Please design the top of a torch slide's moving case. Besides keeping spatter out, it passes the drive's push to the case: 150 N in work, 300 N at peak, along the slide.

Take the case's front end and centreline as datum. The two side walls are 6 mm thick, 74 mm apart over their outsides and 165 mm long, with M3 threads in the middle of their top edges, 20, 78.5 and 137 mm back. The drive nut's bracket comes up level with those edges. It has four M3 threads, 9 mm to either side of the centreline, 111 and 124 mm back. The bracket must be able to settle by a fraction of a millimetre before it is tightened, so that the screw doesn't bind.

Annual quantity is 150.

It is a flat sheet that covers the walls' full outline, 74 × 165 mm, laser-cut from 5052-H32, then tumbled and anodised. At 3 mm it is stiff enough to tie the walls together and gives the screw heads a firm seat.

Four 3.4 mm holes take the bracket's M3 screws. They leave 0.2 mm of play all round, which lets the nut find its own line before tightening. After that the push goes through by friction under four heads, 75 N each at peak.

The six screws into the walls sit only 3 mm from the lid's edge. A round 3.4 mm hole there would leave a 1.3 mm web, thin enough to burn or bend in cutting, so these holes are slots open to the edge.

CAD program (FreeCAD, mm):

```python
"""Case lid. z = 0 is its underside; y runs back, and the case's front end is at y = -27."""

import math
import FreeCAD as App
import Part
from FreeCAD import Vector

CASE_IN = 31
CASE_WALL = 6
CASE_LID = 3
CASE_YS = (-27, 138)
CASE_X = CASE_IN + CASE_WALL
CASE_LID_SCREWS = [(s * (CASE_IN + CASE_WALL / 2), y) for s in (-1, 1) for y in (-7, 51.5, 110)]
NUT_Y = 77
NUT_LID_SCREWS = [(x, NUT_Y + y) for x in (-9, 9) for y in (7, 20)]
CLEARANCE = {3: 3.4, 4: 4.5, 5: 5.5, 6: 6.6}
UP = Vector(0, 0, 1)


def block(xs, ys, zs):
    return Part.makeBox(xs[1] - xs[0], ys[1] - ys[0], zs[1] - zs[0], Vector(xs[0], ys[0], zs[0]))


def slot(x, y):
    r = CLEARANCE[3] / 2
    end = x + math.copysign(6, x)
    a, b = Vector(x, y - r, 0), Vector(x, y + r, 0)
    arc = Part.Arc(a, Vector(x - math.copysign(r, x), y, 0), b).toShape()
    sides = Part.makePolygon([b, Vector(end, y + r, 0), Vector(end, y - r, 0), a])
    return Part.Face(Part.Wire([arc] + sides.Edges)).extrude(UP * CASE_LID)


lid = block((-CASE_X, CASE_X), CASE_YS, (0, CASE_LID))
for x, y in NUT_LID_SCREWS:
    lid = lid.cut(Part.makeCylinder(CLEARANCE[3] / 2, CASE_LID, Vector(x, y, 0)))
for x, y in CASE_LID_SCREWS:  # open to the edge, where a hole would leave too thin a web
    lid = lid.cut(slot(x, y))

result = lid
Part.show(result)
```
